Four switch rotors turn together in a row. At the free end of the row, a part must let a torsion spring hold them all against their OFF stop. Distances in mm from the joint plane, which lies between the last pole and the end bracket.
- The pole's face is at 1.5 on one side, the bracket's floor at 8.5 on the other. Room there: radius 25.
- The rotor's end has a slot 10.5 wide across its 22 journal, and a cross slot 8.7 wide and 16.8 long. Live knives lie in the slot from 6.5 inward, with a spring, 8 wide, round them from 6.0.
- Torsion spring: 1.2 wire, bore 18.8, coil 6.6 long, straight legs. One leg rests on the bracket. The other needs a hold at radius 14, 229.5° round from the bracket's, anticlockwise seen from the pole. On the same count the rotor's slot stands at 135° at OFF.
- The spring gives about 0.1 Nm at OFF and 0.22 Nm after the 90° turn to ON.
- Fitted by hand, without fasteners; 30,000 a year, indoors.

One moulding in PA6-GF30 V0 plugs into the rotor on one side and carries the spring on the other. Being an insulator, it also covers the live knives in the rotor's end.

Two dogs, 10.4 mm wide, enter the rotor's slot and end about 0.15 mm short of the knives. Two teeth, 8.6 mm wide, fit the cross slot. They are 0.8 mm shorter than the dogs, to clear the contact spring.

The disc between the halves is 2.6 mm thick, which leaves 0.2 mm to the pole. It is 32 mm across and set 1.3 mm off centre. On its short side it would not fully back the spring's peg, so an ear extends it to a radius of 16.5 mm.

The peg is 3 mm thick. The leg pushes it with 0.22 Nm / 11.6 mm = 19 N, close to its root.

A hollow arbor of 18.2 mm, with a 2 mm wall, centres the coil. It ends 0.2 mm from the bracket, so the coupling cannot slide out of the rotor.

The model, in OpenSCAD:

```openscad
// End coupling. Carries the spring that keeps the rotors on their OFF stop.

$fn = 96;

PITCH = 35;
GAP = 3;
WALL = 2;
DRAFT = 0.6;
FACE = (PITCH - GAP) / 2;
BAR = 3;
STATION = 7.5;
CLOSED = 45;
KNIFE_T = 2;
BOW_T = 0.6;  // contact spring
BOW_W = 8;
JOURNAL = 22;
SLOT = 10.4;
ROTOR_TURN = 90;
CROSS_W = BOW_W + 0.6;  // across and over the teeth of a coupling
CROSS_L = 16.6;
CAM_D = 32;
THROW = 1.3;
TURN = 90;
TEST = 45;
DEAD = 72;
CRANK = 14;
WING_ANGLE = 90 + (TURN - TEST) / 2;
COIL_R = 10;
COIL_WIRE = 1.2;
PEG_D = 3;
PEG_SPAN = 270 + DEAD - WING_ANGLE;

DOG = FACE - STATION - BAR / 2 - KNIFE_T - 0.15 + 0.2;
half = GAP / 2 - 0.2;
arbor = 2 * COIL_R - COIL_WIRE - 0.6;
arbor_l = 7;
eps = 0.01;

function polar(r, angle) = [r * cos(angle), r * sin(angle)];

// Drafted boss, peg or cored hole; its root reaches eps below z = 0.
module peg(d, depth) {
    translate([0, 0, -eps])
        cylinder(h = depth + eps,
                 r1 = d / 2 + eps * tan(DRAFT),
                 r2 = d / 2 - depth * tan(DRAFT));
}

// Drafted rectangular block, w by l at z = 0, with the same root.
module block(w, l, depth) {
    root = [w, l] + 2 * eps * tan(DRAFT) * [1, 1];
    tip = [w, l] - 2 * depth * tan(DRAFT) * [1, 1];
    translate([0, 0, -eps])
        linear_extrude(depth + eps, scale = [tip[0] / root[0], tip[1] / root[1]])
            square(root, center = true);
}

// A disc with two dogs and two teeth crosswise on a face. Its rim is off centre
// as on the couplings between the poles, where it works a cover lock; here it works none.
module coupling() {
    dog_in = 7;
    dog_out = (JOURNAL + 1) / 2;
    tooth = (CROSS_L - SLOT) / 2;

    translate(polar(THROW, ROTOR_TURN / 2))
        cylinder(h = 2 * half, d = CAM_D, center = true);

    translate([0, 0, half]) rotate(90 + CLOSED) {
        intersection() {
            peg(JOURNAL, DOG);
            for (a = [0, 180])
                rotate(a) translate([(dog_in + dog_out) / 2, 0, 0])
                    block(dog_out - dog_in, SLOT, DOG);
        }
        // the teeth drive the fork's prongs edgewise, and end short of the contact spring
        for (a = [0, 180])
            rotate(a) translate([0, (SLOT + tooth) / 2, 0])
                block(CROSS_W, tooth, DOG - BOW_T - 0.2);
    }
}

// Drawn with the axis along z, then laid along x.
rotate([90, 0, 90])
difference() {
    union() {
        coupling();

        // lug that carries the spring's peg
        rotate(PEG_SPAN)
            linear_extrude(2 * half, center = true)
                hull()
                    for (x = [CRANK - 6, CRANK])
                        translate([x, 0]) circle(d = 5);

        translate([0, 0, -half]) mirror([0, 0, 1]) {
            peg(arbor, arbor_l);
            translate(polar(CRANK, PEG_SPAN)) peg(PEG_D + 0.02, 2.4);
        }
    }
    // bore of the arbor
    translate([0, 0, -half - arbor_l])
        peg(arbor - 2 * WALL, arbor_l);
}
```
